Main shell of a pluggable network transceiver. In mm from the jack's mouth (y), nose underside (z) and centreline (x).
- Cage: tail 13.55 ±0.25 wide, z 2.45 to 11, y 14.9 to 62.4; open below for the last 10.4, 11.9 wide.
- Plug: 11.68 x 6.6, stopped at y 7.9, on a 10.6 wide insert from z 2.8 to 4.25; its clip needs 8.25 above that and catches at y 1.8 beside a 4.06 slot.
- Board: underside z 4.7, 11.7 wide from y 33 to 51.1, 10.8 wide ahead.
- Cover: seat z 9.9, y 17.2 to 58.9; M1.6 countersunk screws from below at y 33 and 49.6.
- Side grounding fingers: y 20.7 to 26.8, z 6 to 8.
- Latch rocker: 5.1 wide, 1.2 pin at y 9.5, z 1.2; 90 N. Its return spring, 2 across and 1.5 inside, bears on the shell at y 12.2, z 2.55.
- Handle: turns 90° about y -2.2, z 1.7 on two 1.2 shanks, x 3.8 to 5 and -6.65 to -5.45; 72 N each. Its arms, 12 apart, snap shut behind pips on the shell; each has a 0.21 high pip inside at y -0.85, z 11.2 to 12.3.
- 50 N down on the plug.
- 200,000 a year; four tool slides at most.

Thin walls, a precise jack and pivot lugs in one piece, at this volume, point to die-cast zinc, plated with copper and nickel. The tail's side walls thin to 0.65 mm at the cover's seat.

The jack's core leaves through the mouth, so the cavity has 0.6° draft: 12.05 mm wide in front, about 11.9 at the plug's stop. The side windows run open up to the cover's seat, so the upper half of the tool can core them.

Those windows leave 2.9 mm of wall, which is the weak place when the plug is pushed down. A curb along each ledge thickens it, and a pillar at each end gives the cover something to tie together.

The board lies on two ledges, with 0.1 mm to the pillars in front and the keys behind. The lugs are 1.2 mm thick. A nib between them stops the handle at 90°. The pin holes are drilled after casting, because their position sets the latch and the handle.

The part in FreeCAD (millimetres):

```python
"""Body."""

import FreeCAD as App
import Part
from FreeCAD import Vector
from math import radians, tan

TAIL_W, TAIL_H, TAIL_L, OPEN_L, OPEN_W = 13.55, 8.55, 47.5, 10.4, 11.9
CARD_RISE = 2.25
JACK_W = 12.05
JACK_H = 6.85
CLIP_W = 6.5
CLIP_H = 8.35
CATCH_W = 4.06
CATCH_Y, PLUG_ROOM, CLIP_ROOM = 1.8, 6.1, 8.6
NOSE_W, NOSE_H, NOSE_L, STOP_Y, TAIL_Z = 13.7, 13.2, 13.9, 14.9, 2.45
TOP, REAR = TAIL_Z + TAIL_H, STOP_Y + TAIL_L
NARROWS = (28, 30.3)
HOOD_Y, HOOD_W, HOOD_LEAN = 12.9, 6, 10
LEAD_TOP, LEAD_UNDER, LEAD_H = 3.1, 5.8, 0.9
CEILING, ROOF_WINDOW_Y = 11.1, 5.6
INSERT_Z = CEILING - JACK_H
ROOF_Z = INSERT_Z + CLIP_H
BROW_X, BROW_L, BROW_Z = 5.7, 2.5, 12.3
SEAM_Z, COVER_Y, COVER_END = 9.9, 17.2, 58.9
WINDOW_Y, WINDOW_Z, TAB_RAMP = (20.3, 26.8), (5.35, 8.45), 1.55
EDGE_R, CORNER_R, GAP = 0.15, 0.3, 0.05
TROUGH_DRAFT = 2
SKIRT_DRAFT = 1
JACK_DRAFT = 0.6
HOOK_DRAFT = 1
SHUT_OFF = 3
WALL, FLOOR, SILL, THROAT_Z, BRIDGE_Z = 0.65, 3.2, 2.8, 10.3, 9.5
LEDGE_X, KEY_H, KEY_Y = 5.5, 0.9, 51.2  # ledges that carry the board, and the keys behind it
RAIL_X, RAIL_Z = 5.45, 3.6  # rails that centre the insert in the jack
HOOK_YS = (19, 32.9)
PILLAR_L = 1.5
CHANNEL_W, CHANNEL_Z, HATCH_Y = 5.3, (1.4, 2.55), (13.3, 20.2)  # room for the rocker
POCKET_X, POCKET_W, POCKET_H, POCKET_Y = 4.75, 2.4, 2, (0.9, 8.2)
SCREW_YS, BOSS_D, BOSS_Z = (33, 49.6), 4.2, 3.7
SCREW_D = 1.6
HEAD_H = 1
HEAD_SUNK = 0.1
CLEAR_D = 1.8
LUG_XS, LUG_T, LUG_R = (3.8, -6.65), 1.2, 1.1
STEP_X, STEP_L, STEP_H = 1.5, 1.5, 1.15
BOARD_Z = TAIL_Z + CARD_RISE
PLUG_Y, OPEN_Y = CATCH_Y + PLUG_ROOM, REAR - OPEN_L
PIVOT_Y = -2.2
PIVOT_Z = 1.7
CAM_BACK = -0.3
NOTCH_X = (-4.5, -0.65)
PIP_R = 0.8
PIP_H = 0.21
BROW_PIP_Y = -1.45
LUG_HOLE = 1.25
ROCKER_Y = 9.5
ROCKER_Z = 1.2
AXLE_D = 1.2
AXLE_HOLE_L = 11.6
COIL_Y = 12.2


def slope(angle):
    return tan(radians(angle))


def block(x, y, z):
    """A box between three pairs of limits."""
    return Part.makeBox(x[1] - x[0], y[1] - y[0], z[1] - z[0], Vector(x[0], y[0], z[0]))


def prism(points, path):
    """A closed outline extruded along a vector."""
    return Part.Face(Part.makePolygon([*points, points[0]])).extrude(path)


def across(outline, half=NOSE_W):
    """A side view, as (y, z) points, extruded to both sides of the middle."""
    return prism([Vector(-half, y, z) for y, z in outline], Vector(2 * half, 0, 0))


def mirrored(shape):
    """The shape on the other side of the middle."""
    return shape.mirror(Vector(0, 0, 0), Vector(1, 0, 0))


def fillet_at(shape, radius, wanted):
    """Fillet the edges whose centre passes a test."""
    return shape.makeFillet(radius, [e for e in shape.Edges if wanted(e.CenterOfMass)])


def both_sides(*points):
    """The outline that is symmetric about its vertical axis."""
    return [*points, *[(-u, v) for u, v in reversed(points)]]


def rounded(width, height, radius, z):
    """A rectangle with rounded corners."""
    u, v = width / 2 - radius, height / 2 - radius
    arcs = [
        Part.makeCircle(radius, Vector(x, y, z), Vector(0, 0, 1), 90 * i, 90 * (i + 1))
        for i, (x, y) in enumerate(((u, v), (-u, v), (-u, -v), (u, -v)))
    ]
    edges = []
    for i, arc in enumerate(arcs):
        before = arcs[i - 1]
        edges.append(Part.makeLine(before.valueAt(before.LastParameter), arc.valueAt(arc.FirstParameter)))
        edges.append(arc)
    return Part.Wire(edges)


def drafted(width, height, radius, depth, draft):
    """A rounded rectangle that narrows as it rises."""
    inset = depth * slope(draft)
    return Part.makeLoft(
        [rounded(width, height, radius, 0),
         rounded(width - 2 * inset, height - 2 * inset, radius - inset, depth)],
        True,
        True,
    )


def jack_cavity():
    """The room in the nose for plug, plug clip and insert."""
    rooms = []
    for half, low, high, depth in (
        (JACK_W / 2, RAIL_Z, CEILING, PLUG_Y),
        (JACK_W / 2, RAIL_Z, THROAT_Z, COVER_Y),
        (RAIL_X, SILL, BOARD_Z, PLUG_Y),
        (RAIL_X, FLOOR - 2 * GAP, BOARD_Z, COVER_Y),
        (CLIP_W / 2, THROAT_Z - 1, ROOF_Z, CATCH_Y + CLIP_ROOM),
    ):
        radius = (EDGE_R if high == ROOF_Z else CORNER_R) + depth * slope(JACK_DRAFT) / 2
        room = drafted(2 * half, high - low, radius, depth, JACK_DRAFT)
        room.Placement = App.Placement(Vector(0, 0, (low + high) / 2), App.Rotation(Vector(1, 0, 0), -90))
        rooms.append(room)
    return rooms[0].multiFuse(rooms[1:]).removeSplitter()


def rounded_side(edge):
    """Whether an edge of the blank is a long edge of its sides or an edge of its front."""
    on_side = min(abs(v.X) for v in edge.Vertexes) > TAIL_W / 2 - 0.01
    return on_side and (abs(edge.tangentAt(edge.FirstParameter).y) > 0.9 or edge.CenterOfMass.y < EDGE_R)


inside = TAIL_W / 2 - WALL

# Nose and tail
plan = prism(
    [Vector(x, y, 0) for x, y in both_sides(
        (NOSE_W / 2, 0), (NOSE_W / 2, NARROWS[0]), (TAIL_W / 2, NARROWS[1]), (TAIL_W / 2, REAR))],
    Vector(0, 0, NOSE_H),
)
body = across(
    [(0, 0), (NOSE_L, 0), (STOP_Y, TAIL_Z), (REAR - LEAD_UNDER, TAIL_Z),
     (REAR - 0.1, TAIL_Z + LEAD_H), (REAR, TOP - LEAD_H), (REAR - LEAD_TOP, TOP),
     (STOP_Y, TOP), (STOP_Y - 0.1, NOSE_H), (0, NOSE_H)]
).common(plan)
corner = prism(
    [Vector(NOSE_W / 2, HOOD_Y, TOP), Vector(NOSE_W / 2, COVER_Y, TOP),
     Vector(HOOD_W / 2 - 1, COVER_Y, TOP), Vector(HOOD_W / 2 - 1, STOP_Y + 0.8, TOP)],
    Vector(0, -slope(HOOD_LEAN), 1) * 3,
)
body = body.cut(corner).cut(mirrored(corner)).removeSplitter()
body = body.makeFillet(EDGE_R, [e for e in body.Edges if rounded_side(e)])

# Jack, with the catch for the plug's clip and a brow on each side of it
body = (
    body.cut(jack_cavity())
    .cut(block((-CATCH_W / 2, CATCH_W / 2), (0, CATCH_Y), (BROW_Z, NOSE_H)))
    .cut(block((-CLIP_W / 2, CLIP_W / 2), (CATCH_Y, ROOF_WINDOW_Y), (BROW_Z, NOSE_H)))
)
pip = Part.makeCylinder(PIP_R, BROW_Z - CEILING, Vector(BROW_X + PIP_H - PIP_R, BROW_PIP_Y, CEILING))
brow = fillet_at(
    block((CLIP_W / 2, BROW_X), (-BROW_L, 0), (CEILING, BROW_Z)),
    CORNER_R,
    lambda c: c.y < GAP - BROW_L and CEILING + GAP < c.z < BROW_Z - GAP,
).fuse(pip).removeSplitter()
body = body.fuse(brow).fuse(mirrored(brow))

# Trough with the board's ledges, keys and sill; open underneath where the host's connector enters
foot = inside - (SEAM_Z - BOARD_Z) * slope(TROUGH_DRAFT)
ahead = across(
    [(0, 0), (OPEN_Y - FLOOR * slope(SHUT_OFF), 0),
     (OPEN_Y + (NOSE_H - FLOOR) * slope(SHUT_OFF), NOSE_H), (0, NOSE_H)]
)
trough = prism(
    [Vector(x, COVER_Y, z) for x, z in both_sides(
        (LEDGE_X - GAP, FLOOR), (LEDGE_X, BOARD_Z), (foot, BOARD_Z), (inside, SEAM_Z))],
    Vector(0, REAR - COVER_Y, 0),
)
trough = fillet_at(trough, CORNER_R, lambda c: abs(c.x) > 1 and c.z < FLOOR + GAP).common(ahead)
body = body.cut(trough).fuse(block((-inside, inside), (KEY_Y, OPEN_Y + 1), (FLOOR, BOSS_Z)))

# Along each ledge: the key, a curb that stiffens the wall under the window, and the two pillars
ledge_end = inside + WALL / 2
for ys, top in (((KEY_Y, OPEN_Y + 1), BOARD_Z + KEY_H), (HOOK_YS, BOARD_Z + KEY_H),
                ((HOOK_YS[0], HOOK_YS[0] + PILLAR_L), SEAM_Z), ((HOOK_YS[1] - PILLAR_L, HOOK_YS[1]), SEAM_Z)):
    u, v, height = (ledge_end - LEDGE_X) / 2, (ys[1] - ys[0]) / 2, top - BOARD_Z
    inset = height * slope(HOOK_DRAFT)
    for s in (1, -1):
        post = Part.makeWedge(-u, 0, -v, inset - v, inset - u, u, height, v, v - inset, u - inset)
        post.Placement = App.Placement(
            Vector(s * (LEDGE_X + ledge_end) / 2, sum(ys) / 2, BOARD_Z), App.Rotation(Vector(1, 0, 0), 90)
        )
        body = body.fuse(post)

# Skirt and rear bridge
skirt = prism(
    [Vector(x, REAR, z) for x, z in both_sides(
        (OPEN_W / 2 + (SEAM_Z - TAIL_Z) * slope(SKIRT_DRAFT), TAIL_Z), (OPEN_W / 2, SEAM_Z))],
    Vector(0, -TAIL_L, 0),
).cut(ahead)
body = body.cut(skirt).fuse(block((-inside, inside), (COVER_END, REAR - 0.1), (BRIDGE_Z, SEAM_Z)))

# Seat of the cover, and the side fingers' windows
seat = across(
    [(COVER_Y, TOP), (COVER_Y, SEAM_Z), (WINDOW_Y[0] - TAB_RAMP, SEAM_Z),
     (WINDOW_Y[0], WINDOW_Z[1]), (WINDOW_Y[0], WINDOW_Z[0]),
     (WINDOW_Y[1], WINDOW_Z[0]), (WINDOW_Y[1], WINDOW_Z[1]),
     (WINDOW_Y[1] + TAB_RAMP, SEAM_Z), (COVER_END, SEAM_Z), (COVER_END, TOP)]
)
body = body.cut(seat)

# Underside: channel and hatch of the rocker, the spring's pip, two cored pockets
channel = across(
    [(0, 0), (HATCH_Y[1], 0), (HATCH_Y[1], BOSS_Z), (HATCH_Y[0], BOSS_Z), (HATCH_Y[0], CHANNEL_Z[1]),
     (ROCKER_Y - 0.7, CHANNEL_Z[1]), (ROCKER_Y - 3, CHANNEL_Z[0]), (0, CHANNEL_Z[0])],
    CHANNEL_W / 2,
)
channel = fillet_at(channel, CORNER_R, lambda c: abs(c.x) > 1 and c.z > 1 and c.y < HATCH_Y[0] - GAP)
body = body.cut(channel).fuse(block((STEP_X, LUG_XS[0]), (0, WALL), (0, CHANNEL_Z[0])))
pocket = drafted(POCKET_W, POCKET_Y[1] - POCKET_Y[0], 0.6, POCKET_H, 4)
pocket = fillet_at(pocket, CORNER_R, lambda c: c.z > POCKET_H - GAP)
for x in (POCKET_X, -POCKET_X):
    body = body.cut(pocket.translated(Vector(x, sum(POCKET_Y) / 2, 0)))
body = body.fuse(Part.makeCone(0.55, 0.65, 0.5, Vector(0, COIL_Y, CHANNEL_Z[1] - 0.5)))

# Pivot lugs, and between them a nib that stops the open handle
for x, radius in zip(LUG_XS, (LUG_R, CORNER_R)):
    lug = block((x, x + LUG_T), (PIVOT_Y - LUG_R, 0), (0, SILL))
    lug = fillet_at(lug, radius, lambda c: c.y < PIVOT_Y - LUG_R + GAP and c.z > SILL - GAP)
    body = body.fuse(lug)
body = (
    body.fuse(block((STEP_X, LUG_XS[0]), (-STEP_L, 0), (0, STEP_H)))
    .fuse(block((NOTCH_X[1], STEP_X), (GAP - STEP_L, 0), (PIVOT_Z + CAM_BACK, SILL - GAP)))
)

# Countersunk screw bosses
for y in SCREW_YS:
    body = body.fuse(Part.makeCone(BOSS_D / 2, BOSS_D / 2 - 0.3, BOSS_Z - FLOOR, Vector(0, y, FLOOR)))
head_r = SCREW_D / 2 + HEAD_H + HEAD_SUNK
for y in SCREW_YS:
    shank = Part.makeCylinder(CLEAR_D / 2, BOSS_Z - TAIL_Z, Vector(0, y, TAIL_Z))
    head = Part.makeCone(head_r, 0, head_r, Vector(0, y, TAIL_Z))
    body = body.cut(shank.fuse(head))

# Holes of the pivot pins, and a blind one for the latch pin from the far side
pivot_hole = Part.makeCylinder(LUG_HOLE / 2, NOSE_W, Vector(-NOSE_W / 2, PIVOT_Y, PIVOT_Z), Vector(1, 0, 0))
axle_hole = Part.makeCylinder(AXLE_D / 2, AXLE_HOLE_L, Vector(-NOSE_W / 2, ROCKER_Y, ROCKER_Z), Vector(1, 0, 0))
body = body.cut(pivot_hole).cut(axle_hole)

result = body.removeSplitter()
Part.show(result)
```
